One piece under a quadcopter's top deck, to hold its loose tail equipment.
- Datum: midplane, the front post line, and the deck's underside.
- Posts: 13 mm either side at the front line and 10 mm either side 48 mm behind it; their top 5.5 mm is 5.5 mm thick.
- Receiver: 12 x 18 x 4.5 mm, between the posts.
- Capacitor: 10 mm across, lying fore and aft, axis 13.3 mm down, from 1 mm ahead of the front line to 15 mm behind.
- Antenna socket: 1/4-36 thread with an 8 mm hexagon 1.8 mm thick; outer face 63.5 mm behind and 3.3 mm down, pointing back and 33 degrees up. It must not turn.
- Two 4 mm battery leads rise side by side near the rear posts. Pulls on the plug must not reach their solder.
- Room: 19 mm below the deck, which ends 56 mm behind the front line, but at 49.5 mm in a 10 mm wide notch on the midplane, where the leads rise; rotor tips pass 17.8 mm from the midplane, 40 mm behind the front line.
- Flight gives 7 g. 3,000 a year.

Four things of different shapes have to be gripped without screws, so one TPU moulding does it by pinching and snapping. Its frame is 6.5 mm deep, with four collars bored 5.2 mm that grip the 5.5 mm posts.

- **Receiver:** it lies on a 1.2 mm floor between ribs 11.5 mm apart, 0.5 mm less than its width.
- **Capacitor:** a clip under the floor, 8 mm long and bored 9.6 mm, has an 8.4 mm mouth facing down, so the can snaps in from below.
- **Battery leads:** they pass between jaws 7.4 mm apart. Together they are 8 mm wide, so the jaws grip them against a pull; how firmly is to be tested.
- **Antenna socket:** the rear wall leans to the 33 degree angle and is 4.2 mm thick. It has a 6.5 mm hole and, on the inside, a hexagonal pocket 7.8 mm across flats and 1.8 mm deep, which stops the socket from turning while the antenna is screwed on.

Beside the rotor tips the frame reaches only 13.5 mm from the midplane, and the rear collars 14.7 mm.

The part in FreeCAD (millimetres):

```python
"""Tail holder. Four collars on the standoffs, the receiver's tray between them, the capacitor's clip under it and the antenna's wall behind.

x = 0 is the midplane, y = 28.5 the front post line, with +y to the rear, and z = 41.5 the deck's underside.
"""

import math
import FreeCAD as App
import Part
from FreeCAD import Vector

LONG_POST = 32
ARM_Z = 9.5
ROOF_Z = ARM_Z + LONG_POST
MID_POST = (13, 28.5)
TAIL_POST = (10, 76.5)
POST_D = 5.5
COLLAR_OD, COLLAR_GRIP, RIB_W, RIB_PINCH, LEAD_PINCH = 9.4, 0.3, 1.6, 0.5, 0.3
TRAY_H, TRAY_FLOOR, TRAY_Y, TRAY_RAIL = 6.5, 1.2, (34, 60), 2
CLIP_L, CLIP_WALL, CLIP_GRIP, CLIP_MOUTH = 8, 1.6, 0.4, 8.4  # the capacitor's clip
SMA_AT, SMA_RISE, SMA_WALL, SMA_HOLE = (92, 38.2), 33, 2.4, 6.5  # SMA bulkhead hole
SMA_FLATS, SMA_HEX_T, SMA_GRIP = 8, 1.8, 0.2
RECEIVER, RECEIVER_Y = (12, 18, 4.5), 49
CAP_D = 10
CAP_Z = 28.2
BATTERY_D = 4


def outline(corners, place):
    """A face of straight sides; each corner is (x, y, radius)."""
    spots, bends = [place.multVec(Vector(c[0], c[1], 0)) for c in corners], []
    for k, here in enumerate(spots):
        back, on = (spots[k - 1] - here).normalize(), (spots[(k + 1) % len(spots)] - here).normalize()
        half, radius = back.getAngle(on) / 2, corners[k][2]
        run = radius / math.tan(half)
        crown = here + (back + on).normalize() * (radius / math.sin(half) - radius) if radius else None
        bends.append((here + back * run, crown, here + on * run))
    edges = []
    for (start, crown, end), following in zip(bends, bends[1:] + bends[:1]):
        if crown is not None:
            edges.append(Part.Arc(start, crown, end).toShape())
        if (following[0] - end).Length > 1e-6:
            edges.append(Part.LineSegment(end, following[0]).toShape())
    return Part.Face(Part.Wire(edges))


def both_sides(half):
    """The corners of one side, closed by their mirror image in x."""
    return half + [(-x, y, r) for x, y, r in half[::-1] if x]


def pair(x, y):
    return [(x, y), (-x, y)]


SMA_PLACE = App.Placement(Vector(0, *SMA_AT), App.Rotation(Vector(1, 0, 0), SMA_RISE - 90))


def on_sma(along, up, radius=0):
    """A (y, z) corner beside the antenna's axis, from the holder's outer face."""
    rise = math.radians(SMA_RISE)
    return (SMA_AT[0] + along * math.cos(rise) - up * math.sin(rise), SMA_AT[1] + along * math.sin(rise) + up * math.cos(rise), radius)


low, jaw, wall = ROOF_Z - TRAY_H, BATTERY_D - LEAD_PINCH, SMA_WALL + SMA_HEX_T
posts = pair(*MID_POST) + pair(*TAIL_POST)
flat = App.Placement(Vector(0, 0, low), App.Rotation())
side = App.Rotation(Vector(1, 1, 1), 120)  # x to y, y to z
front = App.Placement(Vector(0, TRAY_Y[0], 0), App.Rotation(Vector(1, 0, 0), 90))

jaws = [(jaw, 73, 3), (jaw, 79.5, 1), (5.5, 81.5, 1)]  # they pinch the battery leads and take a pull off their pads
holder = outline(both_sides([(13.5, MID_POST[1], 0), (13.5, 79, 6), (7.5, 89, 4), (7.5, 97, 0)]), flat).extrude(Vector(0, 0, TRAY_H))
holder = holder.cut(outline(both_sides([(13.5 - TRAY_RAIL, 20, 0), (13.5 - TRAY_RAIL, 68, 3), *jaws, (5.5, 97, 0)]), flat).extrude(Vector(0, 0, TRAY_H)))
holder = holder.fuse([Part.makeCylinder(COLLAR_OD / 2, TRAY_H, Vector(x, y, low)) for x, y in posts])

holder = holder.cut(outline([on_sma(-1, -12), on_sma(-1, 12), on_sma(15, 12), on_sma(15, -12)], App.Placement(Vector(-20, 0, 0), side)).extrude(Vector(40, 0, 0)))
sma_wall = outline([on_sma(0, -7.5, 1), on_sma(0, 6, 1), on_sma(-wall, 6, 1), on_sma(-wall, -7.5, 1)], App.Placement(Vector(-7.5, 0, 0), side)).extrude(Vector(15, 0, 0))

tray = Part.makeBox(27, TRAY_Y[1] - TRAY_Y[0], TRAY_FLOOR, Vector(-13.5, TRAY_Y[0], low - TRAY_FLOOR))
rib_x, rib_l = (RECEIVER[0] + RIB_W - RIB_PINCH) / 2, RECEIVER[1] - 2
ribs = [Part.makeBox(RIB_W, rib_l, 4, Vector(x - RIB_W / 2, RECEIVER_Y - rib_l / 2, low)) for x in (-rib_x, rib_x)]  # ribs that pinch the receiver

bore = (CAP_D - CLIP_GRIP) / 2
clip = outline(both_sides([(bore + 0.7, CAP_Z - 4.2, 0.3), (bore + CLIP_WALL, CAP_Z - 1, 4), (bore + CLIP_WALL, low, 0)]), front).extrude(Vector(0, CLIP_L, 0))
clip = clip.cut(outline(both_sides([(CLIP_MOUTH / 2 + 1, CAP_Z - 5, 0), (CLIP_MOUTH / 2, CAP_Z - 3, 0), (CLIP_MOUTH / 2, CAP_Z, 0)]), front).extrude(Vector(0, CLIP_L, 0)))
clip = clip.cut(Part.makeCylinder(bore, CLIP_L, Vector(0, TRAY_Y[0], CAP_Z), Vector(0, 1, 0)))

holder = holder.fuse([sma_wall, tray, *ribs, clip]).removeSplitter()

holder = holder.cut([Part.makeCylinder((POST_D - COLLAR_GRIP) / 2, TRAY_H, Vector(x, y, low)) for x, y in posts])
axis = SMA_PLACE.Rotation.multVec(Vector(0, 0, 1))
inner = SMA_PLACE * App.Placement(Vector(0, 0, -wall), App.Rotation())
holder = holder.cut(Part.makeCylinder(SMA_HOLE / 2, wall, inner.Base, axis))
hex_r = (SMA_FLATS - SMA_GRIP) / 2 / math.cos(math.pi / 6)
hexagon = [(hex_r * math.cos(k * math.pi / 3), hex_r * math.sin(k * math.pi / 3), 0) for k in range(6)]
holder = holder.cut(outline(hexagon, inner).extrude(axis * SMA_HEX_T))  # holds the socket's hexagon against turning

result = holder.removeSplitter()
Part.show(result)
```
